For cleaning, the lower roller of a tray sealer slides out to the front as a unit on a cross bar. This part connects each end of that bar to the machine's side plate. The datum is the centre of the bar's end face.
- The bar's end is tilted by 25° and has two M5 threads, 18 mm either side of the datum along the tilt. Their screw heads are 2.75 mm high.
- The side plate is 12 mm thick and begins 6 mm outward. Its front edge is 65 mm forward and has an M4 thread, level with the datum and 12 mm outward.
- A fixed 6 mm pin reaches inward from the plate, 37 mm to the rear and level with the datum.
- The unit goes in horizontally, partly by feel, and is secured from the front with a screwdriver.
- Rolling force is 150 N per end, down and forward, 25° from vertical.
- Sample, detergent and alcohol reach it.
- Left and right ends together need 800 a year.

The unit should find its place as it slides in and then need one screw at each end. I use 2 mm stainless 304, laser-cut and bent, since it gets wet. Plate and screw heads take 4.75 mm of the 6 mm gap.

At the rear, a 6.2 mm slot slides over the pin and fixes the height. Its mouth widens to 14.2 mm over the last 8 mm, so it catches the pin by feel. The slot runs 2 mm deeper than the pin needs. The front flange therefore sets the depth when it meets the plate's edge.

The rolling force pulls the flange forward with 150 x sin 25° = 63 N. Across its 30 mm height that gives 63 x 11 / (30 x 2² / 6) = 35 MPa, well within what 304 bears.

There are four holes for the two bar screws, one pair for each direction of tilt. Turned over, the same part fits the other end.

CAD program (build123d, mm):

```python
"""Roller fork. Origin on the cross bar's end. Its slot slides onto the upright's pin; its flange is screwed to the upright's front edge."""

from math import cos, radians, sin
from build123d import *

CASE_D = 270
FRONT = -CASE_D / 2
LANE_X, SLOPE = -17, 25  # middle and fall of the tray's way through the case
CLEAR = {3: 3.4, 4: 4.5, 5: 5.5}
SHELF_Z = 188.5
NIP_S = 110
LANE = Location((LANE_X, FRONT + NIP_S * cos(radians(SLOPE)), SHELF_Z - NIP_S * sin(radians(SLOPE))), (-SLOPE, 0, 0))
SPAN, PLATE = 105, 12
OUTSIDE = SPAN + PLATE
UPRIGHT_FRONT = -127
IDLER_D = 40
EAR_BOTTOM = -12
SPRING_L = 26
BAR_L = 198
BAR_T = 10
BAR_SCREW_S = 18
BAR_TOP = -IDLER_D / 2 + EAR_BOTTOM - SPRING_L
FORK_T, FORK_H, FORK_END, FORK_PLAY = 2, 30, 50, 0.2
PIN_D = 6
PIN_AT = 37
X = Vector(1, 0, 0)


def at(origin, z_dir, x_dir=None):
    return Plane(origin=origin, x_dir=x_dir, z_dir=z_dir).location


def spot(place, x=0, y=0, z=0):
    return tuple((place * Pos(x, y, z)).position)


def side(s, n):
    """A point of the lane, as (y, z) on an upright."""
    return spot(LANE, 0, s, n)[1:]


BAR_Y, BAR_Z = side(0, BAR_TOP - BAR_T / 2)


def folded(points, t):
    """Section of a sheet whose outer face runs clockwise through the points."""
    with BuildSketch() as section:
        with BuildLine():
            Polyline(*points)
            offset(amount=t, side=Side.RIGHT, kind=Kind.INTERSECTION)
        make_face()
        for corner in points[1:-1]:
            fillet(section.vertices().sort_by_distance(corner)[1], t)
            fillet(section.vertices().sort_by_distance(corner)[0], 2 * t)
    return section.sketch


front, half = UPRIGHT_FRONT - BAR_Y - FORK_T, (PIN_D + FORK_PLAY) / 2
with BuildPart() as fork:
    with BuildSketch(Plane.XZ):
        add(folded([(FORK_END, 0), (front, 0), (front, OUTSIDE - BAR_L / 2)], FORK_T))
    extrude(amount=FORK_H / 2, both=True)
    fillet(fork.edges().filter_by(Axis.Z).group_by(Axis.X)[-1] + fork.edges().filter_by(Axis.X).group_by(Axis.Z)[-1], 3)
    with BuildSketch():
        SlotCenterPoint((FORK_END, 0), (PIN_AT - 2, 0), 2 * half)
        Polygon((FORK_END - 8, -half), (FORK_END, -half - 4), (FORK_END, half + 4), (FORK_END - 8, half), align=None)
        with GridLocations(2 * BAR_SCREW_S * cos(radians(SLOPE)), 2 * BAR_SCREW_S * sin(radians(SLOPE)), 2, 2):  # one pair for each hand
            Circle(CLEAR[5] / 2)
    extrude(amount=FORK_T, mode=Mode.SUBTRACT)
    with Locations(at((front, 0, SPAN + PLATE / 2 - BAR_L / 2), X)):
        Hole(CLEAR[4] / 2, FORK_T)

result = fork.part
```
